- Stiffens the bell-shaped ABS skirt of a wheeled robot from inside, and keeps it in place over the chassis. The skirt's weight hangs elsewhere.
- Datum: the robot's middle, y to the rear. The rib's underside is 84 mm above the floor.
- Skirt there: about 507 mm wide, reaching 259 mm forward and 285 mm back, with a 3 mm wall that leans inward as it rises. It is made in a front and a back half, parted at y = 0, which are bonded together round the rib.
- Four upright pins, 12 mm thick, stand at x ±116, y −214 and at x ±148, y 212. Their straight part spans 76 to 98 mm above the floor, with a cone above. The skirt is lowered over them and mustn't rattle.
- Drive wheels: 140 mm across, centred at y = 0, tyres' outer faces at x ±232, hubs out to x ±236 and their screws to x ±240, moving 8 mm up and down.
- A hatch opening 216 mm wide at the back stays free for batteries.
- Knocks from feet and trolleys.

The skirt is ABS, and a rib of the same plastic bonds to it and moves with it in heat. I have it routed from 8 mm sheet, which needs no mould. A laser would melt and char ABS this thick, and the fumes are poisonous. A 6 mm cutter leaves 3 mm radii in the inner corners, where nothing needs the room.

It runs round the inside as an open ring, 16 mm wide, and stops at a 220 mm gap for the hatch. Its outline is taken at its upper face, where the leaning wall is narrowest, so it goes in without trimming.

At full width it would foul the hubs, and the tyres too: near the wheel's front and rear edges the wall curves inward. Over 160 mm beside each wheel it is therefore only 9 mm wide, which leaves about 3 mm at the tightest place. The wheel screws reach out almost to its inner edge, but even with a wheel fully up their heads end 83 mm above the floor, just under the rib.

Four ears, 34 mm wide, reach in to the pins. Their 18 mm holes take rubber grommets with 3 mm of wall round the 12 mm pins, so the skirt sits without rattle. At 84 to 92 mm the rib lies on the pins' straight part, below the cones that guide it down.

CAD program (build123d, mm):

```python
"""Skirt rib. Runs round the skirt from one side of the hatch to the other; its four ears drop over the skirt pins.
z = 0 is its underside, 84 above the floor."""

import math
from bisect import bisect
from functools import cache
from itertools import accumulate, pairwise
from build123d import *

LEFT, RIGHT = SIDES = (-1, 1)
FRONT, BACK = HALVES = (-1, 1)
BODY_ROWS = (
    (-5, 238, 243, 266, 70, 73, 71),
    (25, 247, 250, 278, 70, 73, 72),
    (50, 252, 257, 284, 70, 73, 73),
    (80, 254, 260, 286, 69, 72, 74),
    (130, 250, 256, 281, 67, 70, 76),
    (190, 241, 246, 259, 66, 68, 79),
    (250, 222, 230, 219, 64, 68, 80),
    (300, 193, 212, 174, 64, 70, 77),
    (350, 153, 189, 137, 67, 75, 73),
    (400, 125, 163, 114, 73, 80, 71),
    (450, 114, 140, 102, 75, 81, 70),
    (520, 115, 117, 96, 75, 79, 70),
    (600, 123, 103, 94, 73, 75, 70),
    (700, 127, 96, 94, 70, 72, 70),
    (800, 119, 88, 86, 70, 72, 71),
    (870, 108, 81, 77, 72, 74, 73),
    (914, 104, 78, 73, 74, 76, 75),
    (945, 104, 78, 73, 74, 76, 75))
DRAFT = 3  # each half leans in from the parting to leave its forming tool
RUN_ON = 12  # the skin runs on past the parting, where the sheet is trimmed
BOND = 0.2
BASE_WALL = 3
RIB, RIB_WIDTH = 8, 16  # ribs bonded into the shells
DOOR_HALF = 108
CASTOR_AT = {FRONT: (116, 173), BACK: (148, 171)}  # x, y of the castors' swivels; each skirt pin stands BRACKET_TONGUE farther out in y
BRACKET_TONGUE = 41
SKIRT_RIB_Z = 84
SKIRT_EAR = 34
WHEEL_ROOM = (9, 160)
SKIRT_PIN = (12, 22)
GROMMET_WALL = 3
FAR = 400  # clear of any piece


def flowing(rows, step):
    """Rows at even steps on a smooth curve through the given ones."""
    spans = [math.dist(a[:6], b[:6]) for a, b in pairwise(rows)]
    rates = [[(q - p) / h for p, q in zip(a, b)] for (a, b), h in zip(pairwise(rows), spans)]
    slopes = [*rates, rates[-1]]
    for _ in range(20):
        for i, (g, h) in enumerate(pairwise(spans), 1):
            slopes[i] = [(3 * (h * p + g * q) - h * a - g * b) / (2 * (g + h)) for p, q, a, b in zip(rates[i - 1], rates[i], slopes[i - 1], slopes[i + 1])]
    run, out = [0, *accumulate(spans)], []
    count = round(run[-1] / step)
    for s in (run[-1] * i / count for i in range(count + 1)):
        k = min(bisect(run, s), len(spans)) - 1
        h, t = spans[k], (s - run[k]) / spans[k]
        out.append(tuple((1 + 2 * t) * (1 - t) ** 2 * a + t * (1 - t) ** 2 * h * p + t * t * (3 - 2 * t) * b + t * t * (t - 1) * h * q for a, b, p, q in zip(rows[k], rows[k + 1], slopes[k], slopes[k + 1])))
    return tuple(out)


def upright(rows, step):
    return flowing([(-half, z, half, z, front, back, flank, crest, rear, rear) for z, half, front, back, flank, crest, rear in rows], step)


BODY = upright(BODY_ROWS, 28)


def quarter(row, half):
    """A quarter of a row's section from the parting to the crest, as across + i depth."""
    depth, flank, crest = (row[4], row[6] / 100, row[7] / 100) if half == FRONT else (row[5], row[8] / 100, row[9] / 100)
    wide, lean = math.dist(row[:2], row[2:4]) / 2, math.tan(math.radians(DRAFT))
    a, b, c, d = complex(wide, 0), complex(wide - lean * flank * depth, flank * depth), complex(crest * wide, depth), complex(0, depth)
    return [(1 - t) ** 3 * a + 3 * t * (1 - t) ** 2 * b + 3 * t * t * (1 - t) * c + t**3 * d for t in (i / 300 for i in range(301))]


def half_section(row, half, run_on, count=14):
    """Points at even steps from one side over the crest to the other."""
    fine = quarter(row, half)
    if run_on:
        fine.insert(0, fine[0] + run_on * complex(math.tan(math.radians(DRAFT)), -1))
    run = [0, *accumulate(abs(q - p) for p, q in pairwise(fine))]
    spots = [(min(bisect(run, s), len(run) - 1) - 1, s) for s in (run[-1] * k / count for k in range(count + 1))]
    points = [fine[i] + (fine[i + 1] - fine[i]) * (s - run[i]) / (run[i + 1] - run[i]) for i, s in spots]
    a, b = Vector(row[0], 0, row[1]), Vector(row[2], 0, row[3])
    return [(a + b) / 2 + (b - a).normalized() * p.real + Vector(0, half * p.imag, 0) for p in [-p.conjugate() for p in points[:-1]] + points[::-1]]


@cache
def skin(rows, half, out=0):
    """The solid inside the skin, grown by out: its front or back half, or all of it for half = 0."""
    if half:
        grid = [half_section(row, half, RUN_ON) for row in rows]
    else:
        grid = [half_section(row, FRONT, 0)[:-1] + half_section(row, BACK, 0)[:0:-1] for row in rows]
    wires, count = [], len(grid[0])
    outward = math.copysign(1, (grid[0][14] - grid[0][0]).cross(grid[1][0] - grid[0][0]).dot(grid[0][0] - grid[0][28]))
    for i, (row, line) in enumerate(zip(rows, grid)):
        points = []
        for j, point in enumerate(line):
            across = line[min(j + 1, count - 1)] - line[max(j - 1, 0)] if half else line[(j + 1) % count] - line[j - 1]
            normal = across.cross(grid[min(i + 1, len(rows) - 1)][j] - grid[max(i - 1, 0)][j]).normalized()
            points.append(point + normal * outward * out)
        if i in (0, len(rows) - 1):  # the end sections stay flat
            square = Vector(row[1] - row[3], 0, row[2] - row[0]).normalized()
            level = sum(p.dot(square) for p in points) / count
            points = [p + square * (level - p.dot(square)) for p in points]
        curve = Edge.make_spline(points, periodic=not half, parameters=list(range(count + (not half))))
        wires.append(Wire([curve, Edge.make_line(points[-1], points[0])] if half else [curve]))
    return Solid.make_loft(wires)


def section_of(rows, half, out, plane):
    """The skin's section on a plane, in the plane's own coordinates."""
    cut = skin(rows, half, out) & Face.make_rect(8 * FAR, 8 * FAR, plane)
    face = plane.to_local_coords(cut.faces()[0])
    return face if face.normal_at().Z > 0 else -face


def pair(x, y):
    return [(side * x, y) for side in SIDES]


CASTORS = [spot for half, (x, y) in CASTOR_AT.items() for spot in pair(x, half * y)]
SKIRT_PINS = [(x, y + math.copysign(BRACKET_TONGUE, y)) for x, y in CASTORS]


def half_plane(half):
    return Face.make_rect(2 * FAR, FAR, Plane((0, half * (FAR / 2 + BOND), 0)))


def whole_section(rows, out, plane):
    """The sections of both halves, joined across the parting."""
    front, back = [(section_of(rows, half, out, plane) & half_plane(half)).edges().sort_by(SortBy.LENGTH)[-1] for half in HALVES]
    links = [Edge.make_line(a, b) for a, b in zip(front.vertices().sort_by(Axis.X), back.vertices().sort_by(Axis.X))]
    face = Face(Wire([front, links[0], back, links[1]]))
    return face if face.normal_at().Z > 0 else -face


level = Plane.XY.offset(SKIRT_RIB_Z + RIB)
with BuildSketch() as beside_wheels:
    Rectangle(2 * FAR, WHEEL_ROOM[1])
    add(section_of(BODY, 0, -BASE_WALL - WHEEL_ROOM[0], level), mode=Mode.INTERSECT)
with BuildPart() as rib:
    with BuildSketch():
        Rectangle(2 * FAR, 2 * FAR)
        add(section_of(BODY, 0, -BASE_WALL - RIB_WIDTH, level), mode=Mode.SUBTRACT)
        add(beside_wheels.sketch, mode=Mode.SUBTRACT)
        Rectangle(2 * DOOR_HALF + 4, FAR, align=(Align.CENTER, Align.MIN), mode=Mode.SUBTRACT)
        for x, y in SKIRT_PINS:
            SlotCenterPoint((x, y + math.copysign(50, y)), (x, y), SKIRT_EAR)
        add(whole_section(BODY, -BASE_WALL - BOND / 2, level), mode=Mode.INTERSECT)
        with Locations(*SKIRT_PINS):
            Circle(SKIRT_PIN[0] / 2 + GROMMET_WALL, mode=Mode.SUBTRACT)
    extrude(amount=RIB)

result = rib.part
```
